Light sensors at a conveyor's ends see each carton arrive and leave. This arm holds one sensor above the side rail. Sizes are from the first of two M6 threads in the rail's flat outer face.

- Second thread: 33 mm further toward the conveyor's end, at the same height.
- Belt surface: 16.7 mm above the threads.
- Sensor lens: 154 mm toward the end and 72 mm up, so the beam lies 55 mm above the belt. It must be possible to lower it by 25 mm.
- Sensor: 28 mm long, 12 mm high, 22 mm deep, 20 g, with two M3 threads 18 mm apart in its top. It looks straight across the belt, and its inner side stands 4 mm outside the rail's face.
- A bearing housing covers the rail from 77 mm onward, up to the threads' level. At one end it rides on a sliding plate, whose outward-bent edge comes as near as 42 mm, its heel rounded by 10 mm.
- Dust, odd splashes.
- 400 a year of this hand.

The sensor sits above a bearing housing, so the arm bolts on before it and climbs over it at 17°.

It is cut from 4 mm stainless 304 and bent once. The foot, 50 mm wide, lies flat on the rail and ends short of the housing and of the sliding plate's rounded heel. From it runs an angle section with a 16 mm web and a 22 mm flange, stiff both up and sideways.

The sensor hangs under the flange. The web would stand between lens and belt, so it stops at 160 mm, 3 mm before the sensor. The flange alone runs on to 193 mm.

The first screw hole, 6.6 mm, is the pivot. The second is an upright slot 7 mm wide with 6 mm of travel. At 33 mm from the pivot that gives about 10°, which lowers the beam by some 29 mm.

Stainless needs no paint, which would be scraped off under the screws at each setting. The arm is tumbled and passivated.

CAD program (CadQuery, mm):

```python
"""Right eye arm."""

import math
import cadquery as cq

ARM_TILT = 17
ARM_T = 4
ARM_L, ARM_WEB_L, ARM_WEB, ARM_FLANGE, ARM_TAB, ARM_R = 193, 160, 16, 22, (50, 53), 6
ARM_PIVOT, ARM_PITCH, ARM_SLOT = (9, -34), 33, 6
ARM_SCREWS = [
    (
        ARM_PIVOT[0] + x * math.cos(math.radians(ARM_TILT)),
        ARM_PIVOT[1] - x * math.sin(math.radians(ARM_TILT)),
    )
    for x in (0, ARM_PITCH)
]
EYE, EYE_AT, EYE_PITCH = (28, 12, 22), 177, 18
CLEARANCE = {3: 3.4, 4: 4.5, 6: 6.6, 8: 9, 10: 10.5}
WIDE_CLEARANCE = {6: 7}
CORNER_R = 3  # on sheet corners that stand free

EYE_OUT = ARM_T + EYE[2] / 2


def make_right_eye_arm():
    """Along x from its heel, y up, z away from the side rail.

    Drawn level: on the rail, x climbs at 17 degrees toward the conveyor's end.
    The rail's first thread, from which the brief measures, is at (9, -34) here.
    """
    wide, high = ARM_TAB

    # folded angle, inside radius ARM_T
    angle = (
        cq.Workplane("YZ")
        .moveTo(-ARM_WEB, 0)
        .lineTo(-2 * ARM_T, 0)
        .tangentArcPoint((0, 2 * ARM_T), relative=False)
        .lineTo(0, ARM_FLANGE)
        .lineTo(-ARM_T, ARM_FLANGE)
        .lineTo(-ARM_T, 2 * ARM_T)
        .tangentArcPoint((-2 * ARM_T, ARM_T), relative=False)
        .lineTo(-ARM_WEB, ARM_T)
        .close()
        .extrude(ARM_WEB_L)
    )

    # flange running on past the web
    tongue = (
        cq.Workplane("XZ")
        .moveTo(ARM_WEB_L, 2 * ARM_T)
        .rect(ARM_L - ARM_WEB_L, ARM_FLANGE - 2 * ARM_T, centered=False)
        .extrude(ARM_T)
        .edges("|Y and >X")
        .fillet(CORNER_R)
    )

    tab = (
        cq.Workplane("XY")
        .polyline([
            (0, -2 * ARM_T),
            (0, -high),
            (wide, -high),
            (wide, -ARM_WEB),
            (ARM_WEB_L, -ARM_WEB),
            (ARM_WEB_L, -2 * ARM_T),
        ])
        .close()
        .extrude(ARM_T)
        .edges("|Z")
        .edges(cq.selectors.BoxSelector((-1, -high - 1, -1), (wide + 1, -ARM_WEB + 1, ARM_T + 1)))
        .fillet(ARM_R)
    )

    slot_angle = 90 - ARM_TILT
    slot_at = (
        ARM_SCREWS[1][0] + ARM_SLOT / 2 * math.cos(math.radians(slot_angle)),
        ARM_SCREWS[1][1] + ARM_SLOT / 2 * math.sin(math.radians(slot_angle)),
    )
    screw_holes = (
        cq.Workplane("XY")
        .moveTo(*ARM_SCREWS[0])
        .circle(CLEARANCE[6] / 2)
        .moveTo(*slot_at)
        .slot2D(ARM_SLOT + WIDE_CLEARANCE[6], WIDE_CLEARANCE[6], slot_angle)  # sets the height of the beam
        .extrude(ARM_T)
    )

    eye_holes = (
        cq.Workplane("XZ")
        .pushPoints([(EYE_AT + s * EYE_PITCH / 2, EYE_OUT) for s in (-1, 1)])
        .circle(CLEARANCE[3] / 2)
        .extrude(ARM_T)
    )

    return angle.union(tongue).union(tab).cut(screw_holes).cut(eye_holes)


result = make_right_eye_arm()
```
